We need the sliding piece that turns a cord's pull into the push of four links in a gripper. Take as datum the point on the guide rod level with the link pins; X runs along the pins, Y to the rear, Z up.

The rod is a fixed 5 mm dowel on Z. Two 2.5 mm link pins lie at Y ±5 and must turn freely; the links' inner faces are at X ±6.5. The cord is an endless 1 mm loop. Its strands come up from below at X ±5.6, Y 4.5, and pull with 222 N together. It must be hung on by hand from behind and stay on when slack.

Travel is 11.3 mm. At the top there is 9.2 mm free above the datum; at the bottom, 11.2 mm below it, and there the rod ends 7.4 mm below the datum. Dry room, ten a year.

The cord pulls 4.5 mm behind the rod, so 222 × 4.5 = 1000 N mm tries to tip the piece. I therefore make the guide nearly as long as the room allows: 9 mm up and 10 mm down. At the bottom of the travel about 16 mm is still on the rod, which leaves some 60 N at each end of the bore.

The link pins cross a 12.4 mm wide boss, where 111 N a pin gives under 4 MPa. That suits PA12, and printing forms the hook in the same piece. The rod and pin bores are reamed 0.03 mm over size.

The loop lies on a saddle 10 mm wide with 3.5 mm corners, so it slides and evens out its strands. A 2 mm lip behind keeps it there. The cord snaps in through a 0.8 mm mouth, narrower than itself.

The model, in CadQuery:

```python
"""Crosshead. Slides on the rod and carries both pairs of links. The cord's loop lies on a saddle in its back."""

from math import sqrt
import cadquery as cq

PIN_RUN = 0.03  # play of the reamed running bores
END_PLAY = 0.3
LEAD_IN = 0.3
LINK_THICK = 1.5
LINK_PIN_D = 2.5
LINK_PIN_LENGTH = 16
ROD_D = 5
CROSS_PIN_Y, CROSS_BOSS, CROSS_GUIDE_D, CROSS_UP, CROSS_DOWN = 5, 6, 9, 9, 10
HOOK_TOP, HOOK_SEAT, HOOK_R, HOOK_LIP, HOOK_MOUTH = 3.2, 6, 3.5, 2, 0.8  # below the pins; the cord snaps through the mouth
LINK_IN = LINK_PIN_LENGTH / 2 - LINK_THICK
LUG_OUT = LINK_IN - END_PLAY
CORE_D = 8
BRAID_D = 0.7
CORD_WAY = 1.2
CORD_D = round(BRAID_D * sqrt(2), 1)  # the splice's tails lie inside the hollow braid all round the loop
DRUM_HALF = 5
WIND_R = (CORE_D + CORD_D) / 2

rod_bore_r = (ROD_D + PIN_RUN) / 2
pin_bore_r = (LINK_PIN_D + PIN_RUN) / 2
front, back = WIND_R - CORD_WAY / 2, WIND_R + CORD_WAY / 2

lugs = cq.Workplane("YZ").slot2D(2 * CROSS_PIN_Y + CROSS_BOSS, CROSS_BOSS).extrude(LUG_OUT, both=True)
guide = cq.Workplane("XY").circle(CROSS_GUIDE_D / 2).extrude(CROSS_UP)
body = (
    cq.Workplane("XY", origin=(0, -CROSS_GUIDE_D / 2, -CROSS_DOWN))
    .box(2 * DRUM_HALF, CROSS_GUIDE_D / 2 + back + HOOK_LIP, CROSS_DOWN, centered=(True, False, False))
    .edges("|Z")
    .fillet(1)
)

saddle = (
    cq.Workplane("XY", origin=(0, front, -HOOK_SEAT - 2 * CROSS_DOWN))
    .box(2 * DRUM_HALF, back - front, 2 * CROSS_DOWN, centered=(True, False, False))
    .edges("|Y and >Z")
    .fillet(HOOK_R)
)
cord_way = (
    cq.Workplane("XY", origin=(0, front, -HOOK_TOP - CROSS_DOWN))
    .box(4 * DRUM_HALF, back - front, CROSS_DOWN, centered=(True, False, False))
    .cut(saddle)
)
mouth = cq.Workplane("XY", origin=(0, back, -HOOK_TOP - HOOK_MOUTH)).box(
    4 * DRUM_HALF, 2 * HOOK_LIP, HOOK_MOUTH, centered=(True, False, False)
)

rod_bore = cq.Workplane("XY").circle(rod_bore_r).extrude(2 * CROSS_DOWN, both=True)
pin_bores = (
    cq.Workplane("YZ")
    .pushPoints([(-CROSS_PIN_Y, 0), (CROSS_PIN_Y, 0)])
    .circle(pin_bore_r)
    .extrude(2 * LUG_OUT, both=True)
)

head = lugs.union(guide).union(body).cut(cord_way).cut(mouth).cut(rod_bore).cut(pin_bores)

# a lead-in at both ends of each bore
result = (
    head.edges("%CIRCLE")
    .filter(lambda e: min(abs(e.radius() - rod_bore_r), abs(e.radius() - pin_bore_r)) < 1e-4)
    .chamfer(LEAD_IN)
)
```
